This part joins a servo motor to the block of a right-angle gearbox. Depths are measured down from the motor's mounting face, along the motor axis.
- Motor: 60 mm square flange, 50 mm pilot 3 mm high, four M4 screws on a 70 mm circle, on the diagonals.
- Block: a spigot of 53.97 mm whose top is at 20.5 mm, with a shoulder round it at 22.5 mm. Four M5 threads, 10 mm deep, open in the spigot's top on a 44 mm circle, the first 15° from +x.
- A shaft clamp turns inside, sweeping 33.2 mm between 9.5 and 19 mm. Its screw lies parallel to x at 14.25 mm depth, 11 mm off the axis toward +y. A 3 mm key must reach it from -x with the motor fitted, and the opening must close to IP54.
- Motor reaction 3.8 Nm; width up to 66 mm; low mass; 1,500 a year.

The load is small and low mass is wanted, so this is aluminium, milled from 60 mm square bar. The corners are trimmed to an 80 mm circle.

A 54 mm recess fits over the block's spigot and seats on its top. The edge stops 0.1 mm short of the block's shoulder, so only one face locates. On the motor side a 50.03 mm bore, 4 mm deep, takes the 3 mm pilot with room below it.

The 35 mm centre bore clears the turning clamp by 0.9 mm all round. The M5 heads sink into 10 mm pockets, 16 mm deep, so the motor covers them. That leaves 4.5 mm of metal under each head.

The key enters from the -x wall through a 5 mm hole in line with the clamp screw. Its outer 12 mm is threaded M6 and countersunk, so a flush screw can close it.

CAD program (FreeCAD, mm):

```python
"""Motor adapter. z = 0 is the edge on the block's side, and z points up to the motor's mounting face at 22.4.
Names that end in _AT are heights above the point where the gearbox's two shaft axes cross."""

import FreeCAD as App
import Part
from FreeCAD import Vector
from math import cos, radians, sin, tan

FRAME = 60
EDGE = 0.3
SLIP = 0.03


class M4:  # ISO 4762
    d, pitch, core = 4, 0.7, 3.3


class M5:  # ISO 4762
    clear = 5.5


class M6:
    d, core = 6, 5


class SUNK_M6:  # ISO 10642
    head = 13.44


HEAD_SUNK = 0.3  # of countersunk screws
BLOCK_TOP_AT = 39
TOP_SPIGOT_D, TOP_SPIGOT = 54, 2
MOTOR_FACE_AT, ADAPTER_CORNER_D, ADAPTER_BORE, SEAM = 61.5, 80, 35, 0.1
MOTOR_PILOT_D, MOTOR_PILOT, MOTOR_CIRCLE, MOTOR_THREAD = 50, 4, 70, 10  # 60 mm servo flange: pilot 50, 4 x M4 on 70
POCKET_D, POCKET, POCKET_CIRCLE, POCKET_ANGLE = 10, 16, 44, 15
PLUG_THREAD = 12
HUB_TOP_AT = 52
CLAMP = 9.5
CLAMP_SCREW_R = 11
ADAPTER_AT, ADAPTER_SEAT_AT = BLOCK_TOP_AT + SEAM, BLOCK_TOP_AT + TOP_SPIGOT
CLAMP_AT = HUB_TOP_AT - CLAMP
CLAMP_SCREW_AT = CLAMP_AT + CLAMP / 2
ADAPTER = MOTOR_FACE_AT - ADAPTER_AT
PLUG_SEAT_D = SUNK_M6.head + 2 * HEAD_SUNK


def polar(radius, angle):
    return radius * cos(angle), radius * sin(angle)


def bolt_circle(diameter, count, start=0):
    return [polar(diameter / 2, radians(start + 360 * k / count)) for k in range(count)]


MOTOR_HOLES = bolt_circle(MOTOR_CIRCLE, 4, 45)
POCKETS = bolt_circle(POCKET_CIRCLE, 4, POCKET_ANGLE)


def half_section(corners):
    """The half section of a round piece, from (diameter, z) corners."""
    points = [Vector(d / 2, 0, z) for d, z in corners]
    return Part.Face(Part.makePolygon(points + points[:1]))


def drill_point(diameter):
    """The length of a 140 degree point."""
    return diameter / 2 * tan(radians(20))


def core_depth(thread, depth):
    return depth + 3 * thread.pitch


def tapped_hole(thread, depth):
    """A blind thread down from z = 0, with its core hole below."""
    floor = core_depth(thread, depth)
    corners = [(0, 0), (thread.d, 0), (thread.d, -depth), (thread.core, -depth), (thread.core, -floor), (0, -floor - drill_point(thread.core))]
    return half_section(corners).revolve(Vector(0, 0, 0), Vector(0, 0, 1), 360)


recess, pilot = ADAPTER_SEAT_AT - ADAPTER_AT, MOTOR_PILOT_D + SLIP
adapter = Part.makeBox(FRAME, FRAME, ADAPTER, Vector(-FRAME / 2, -FRAME / 2, 0))
adapter = adapter.common(Part.makeCylinder(ADAPTER_CORNER_D / 2, ADAPTER))

bore = half_section([(0, 0), (TOP_SPIGOT_D + 2 * EDGE, 0), (TOP_SPIGOT_D, EDGE), (TOP_SPIGOT_D, recess), (ADAPTER_BORE, recess),
                     (ADAPTER_BORE, ADAPTER - MOTOR_PILOT), (pilot, ADAPTER - MOTOR_PILOT),
                     (pilot, ADAPTER - EDGE), (pilot + 2 * EDGE, ADAPTER), (0, ADAPTER)])
# The revolution starts inside a pocket, which keeps its seam off the pilot's chamfer
bore = bore.rotated(Vector(0, 0, 0), Vector(0, 0, 1), POCKET_ANGLE)
adapter = adapter.cut(bore.revolve(Vector(0, 0, 0), Vector(0, 0, 1), 360))

holes = []
for x, y in POCKETS:
    holes.append(Part.makeCylinder(M5.clear / 2, ADAPTER, Vector(x, y, 0)))
    holes.append(Part.makeCylinder(POCKET_D / 2, POCKET, Vector(x, y, ADAPTER - POCKET)))
for x, y in MOTOR_HOLES:
    holes.append(tapped_hole(M4, MOTOR_THREAD).translated(Vector(x, y, ADAPTER)))

# The key reaches the clamp screw through the far wall, which a flush screw plug closes
plug, inward = Vector(-FRAME / 2, CLAMP_SCREW_R, CLAMP_SCREW_AT - ADAPTER_AT), Vector(1, 0, 0)
holes.append(Part.makeCylinder(M6.core / 2, FRAME / 2, plug, inward))
holes.append(Part.makeCone(PLUG_SEAT_D / 2, M6.core / 2, (PLUG_SEAT_D - M6.core) / 2, plug, inward))
holes.append(Part.makeCylinder(M6.d / 2, PLUG_THREAD, plug, inward))

for hole in holes:
    adapter = adapter.cut(hole)

result = adapter.removeSplitter()
Part.show(result)
```
